On top of a robotic mower, a well holds the keypad and the cutting-height knob. Design the cover that the owner flips up with one finger. Coordinates in mm: y to the tail from the front axle, z up from the lawn.

- The well is about 143 wide near its front edge at y 177.8 and narrows to the tail.
- A stop key fills the well behind a line through (0, 347), (±26, 347), (±45, 358) and (±80, 361); it moves on its own. A scoop in its front, 36 wide, lets a finger under the cover's tail edge.
- The panel around is crowned: z 259.5 at y 180, 256.5 at y 273, 250 at y 354, radius 900 across.
- Hinge axis at y 196, z 253, on 3 mm pins; the panel's bearings begin at x ±38.4.
- It must open past 90° and stay there.
- Two Ø6 × 3 magnets in the panel at (±52, 335), tops at z 245.5, hold it shut; the panel's posts round them reach z 246 and stop the cover.
- Rain, sun; a glossy black look; 30,000 a year.

Polycarbonate, injection moulded in a polished tool, comes out glossy without paint and stands being dropped shut. It has to be a UV-stabilised black grade, as plain polycarbonate dulls and turns brittle in the sun. The skin is 2.5 mm thick, follows the panel's crown and stands 1.5 mm above it, with a 0.8 mm chamfer on its top edge.

The hinge lies behind the front edge, so that edge swings down into the well as the hatch opens. It therefore stands back to about y 181.4, and its front corners are rounder than the well's. Two lugs, 4.2 mm thick at the pins, end at x ±37.9, 0.5 mm inside the panel's bearings; a side pin in the mould forms each hole. A solid lug would show on the gloss: it would meet the 2.5 mm skin 4.3 mm thick, 1.7 times its thickness, and the face would sink over it. Each lug therefore has a slot 1.5 mm wide up its middle, from below to the skin. That leaves two walls, which meet the skin 1.4 mm thick, 0.56 of its thickness and under the usual limit of 0.6. The side pin passes through the blade that forms the slot.

Two feet reach down to z 246 over the panel's magnets. Each has a pocket 3.5 mm deep for a 3 mm magnet, which therefore sits 0.5 mm back. The magnets stay 1 mm apart and never strike each other; the plastic takes the closing knock. As drawn, the feet's walls meet the skin 1.7 mm thick, 0.67 of its thickness and over the limit of 0.6, so a faint ring may show on the gloss above each. Before the tool is cut, the feet should shrink from 9.4 to 9 mm across, which leaves walls of 1.5 mm.

The part in build123d (millimetres):

```python
"""Hatch."""

import math
from functools import cache
from build123d import *

DRAFT = 1
FAR = 600


def pair(*points):
    """Each point and its mirror image across the centre line."""
    return [(side * p[0], *p[1:]) for p in points for side in (1, -1)]


CROWN = [(-170, 167), (-135, 186), (-70, 215), (0, 236), (50, 247), (103, 255), (180, 259.5), (273, 256.5), (354, 250), (411, 243), (450, 237)]
CROWN_R = 900
GLUE = 0.1  # play of a glued seat
WELL_PLAN = [(0, 177.5, 500), (73, 180, 26), (63, 388, 24), (0, 409, 110)]
HATCH_LIFT, HATCH_T, HATCH_GAP = 1.5, 2.5, 1.4
KEY_EDGE = [(0, 347), (26, 347, 6), (45, 358, 6), (80, 361)]  # where the hatch ends and the stop key begins
HINGE_Y, HINGE_Z, HINGE_X, HINGE_PIN = 196, 253, 38, (3, 14)
HATCH_FRONT = [(0, 180.4, 500), (71.3, 183.2, 34), (71.5, 300), (0, 300)]  # its front corners are rounder than the well's, so that it opens
HATCH_RESTS = pair((52, 335))
HATCH_REST_Z, MAGNET_SINK = 246, 0.5  # the magnets never touch; each of the two pairs holds with about 5 N


def outline(*corners):
    """A polygon through (x, y) or (x, y, corner radius)."""
    with BuildSketch() as sketch:
        Polygon(*[c[:2] for c in corners], align=None)
        for corner in corners:
            if len(corner) > 2 and corner[2]:
                fillet(sketch.vertices().sort_by_distance((*corner[:2], 0))[0], corner[2])
    face = sketch.face()
    return face if face.normal_at().Z > 0 else -face


def symmetric(*corners):
    """An outline from its right half."""
    return outline(*corners, *[(-c[0], *c[1:]) for c in corners[::-1] if c[0]])


def oblong(x0, x1, y0, y1, radius=0):
    return outline((x0, y0, radius), (x1, y0, radius), (x1, y1, radius), (x0, y1, radius))


def tiles(points, width, length, radius=0):
    return Sketch([oblong(x - width / 2, x + width / 2, y - length / 2, y + length / 2, radius) for x, y, *_ in points])


def discs(points, d):
    return Sketch([Face(Wire.make_circle(d / 2, Plane((x, y, 0)))) for x, y, *_ in points])


def grown(face, by):
    return Face(face.outer_wire().offset_2d(by)) if by else face


def prism(sketch, start, end, draft=DRAFT, on=Plane.XY):
    """The sketch drawn from start to end along the plane's normal, narrowing by the draft."""
    solids, way = [], on.z_dir * math.copysign(1, end - start)
    for face in sketch.faces():
        solid = Solid.extrude(on.offset(start) * face, way * abs(end - start))
        if draft:
            sides = [f for f in solid.faces() if abs(f.normal_at().dot(way)) < 0.5]
            solid = solid.draft(sides, Plane(on.offset(start).origin, z_dir=way), draft)
        solids.append(solid)
    return solids


def pad(sketch, start, end, draft=DRAFT, on=Plane.XY):
    add(prism(sketch, start, end, draft, on))


def pocket(sketch, start, end, draft=DRAFT, on=Plane.XY):
    add(prism(sketch, start, end, draft, on), mode=Mode.SUBTRACT)


def bore(points, d, start, end, on=Plane.XY):
    pocket(discs(points, d), start, end, 0, on)


def across(profile, half=FAR):
    """A side view (y, z) drawn right across the mower."""
    return prism(profile, -half, half, 0, Plane.YZ)[0]


def hanging(posts, d, roof, depth, spread=0.7):
    """Posts that stand on (x, y, z) with this diameter and end this deep under a curved wall."""
    post = Solid.make_cone(d / 2, d / 2 + spread, 65)
    return [post.translate(p).split(roof(*p[:2]).offset(-depth), Keep.BOTTOM) for p in posts]


def raised(points, z):
    return [(*p[:2], z) for p in points]


@cache
def crown_line():
    return Edge.make_spline([Vector(0, y, z) for y, z in CROWN], parameters=[(y - CROWN[0][0]) / (CROWN[-1][0] - CROWN[0][0]) for y, _ in CROWN])


def crown_z(x, y):
    """Height of the top panel."""
    return crown_line().geom_adaptor().Value((y - CROWN[0][0]) / (CROWN[-1][0] - CROWN[0][0])).Z() - x * x / (2 * CROWN_R)


def crown_plane(x, y):
    return Plane((x, y, crown_z(x, y)), z_dir=(x / CROWN_R, crown_z(x, y - 0.5) - crown_z(x, y + 0.5), 1))


@cache
def crown_body(depth):
    """All that lies deeper than this under the crown."""
    wires = []
    for y in range(CROWN[0][0], CROWN[-1][0] + 1, 31):
        left, right = (Vector(x, y, crown_z(x, y) - depth) for x in (-130, 130))
        top = Edge.make_bezier(left, Vector(0, y, 2 * (crown_z(0, y) - depth) - left.Z), right)
        wires.append(Wire([top, *Wire.make_polygon([right, (130, y, 100), (-130, y, 100), left], close=False).edges()]))
    return Solid.make_loft(wires)


def key_side():
    """The part of the plan that lies behind the hatch."""
    return symmetric(*KEY_EDGE, (KEY_EDGE[-1][0], 430), (0, 430))


def hatch_plan():
    """Its front edge stands back, to swing down into the well."""
    plan = grown(symmetric(*WELL_PLAN), -HATCH_GAP)
    return (plan - grown(key_side(), 0.6) - (oblong(-FAR, FAR, 0, 230) - symmetric(*HATCH_FRONT))).face()


with BuildPart() as hatch:
    pad(hatch_plan(), 240, 266, 2)
    add(crown_body(-HATCH_LIFT), mode=Mode.INTERSECT)
    chamfer(hatch.faces().sort_by(Axis.Z)[-1].edges(), 0.8)
    add(crown_body(HATCH_T - HATCH_LIFT), mode=Mode.SUBTRACT)
    # hinge lugs and the two feet that hold the catch's magnets
    inside = crown_body(HATCH_T / 2 - HATCH_LIFT)
    lug = outline((HINGE_Y - 3.6, HINGE_Z - 3.8, 3.4), (HINGE_Y + 3.6, HINGE_Z - 3.8, 3.4), (HINGE_Y + 9, 262), (HINGE_Y - 5, 262))
    walls = tiles(pair((HINGE_X - 0.75, HINGE_Y), (HINGE_X - 3.65, HINGE_Y)), 1.5, 40)  # two to each lug, with a slot between them, so that the gloss doesn't sink
    add([across(lug) & solid & inside for solid in prism(walls, 263, 245, 0.6)])
    bore([(HINGE_Y, HINGE_Z)], HINGE_PIN[0], -HINGE_X - 1, HINGE_X + 1, Plane.YZ)
    add(hanging(raised(HATCH_RESTS, HATCH_REST_Z), 9.4, crown_plane, 0))
    bore(HATCH_RESTS, 6 + GLUE, HATCH_REST_Z, HATCH_REST_Z + 3 + MAGNET_SINK)

result = hatch.part
```
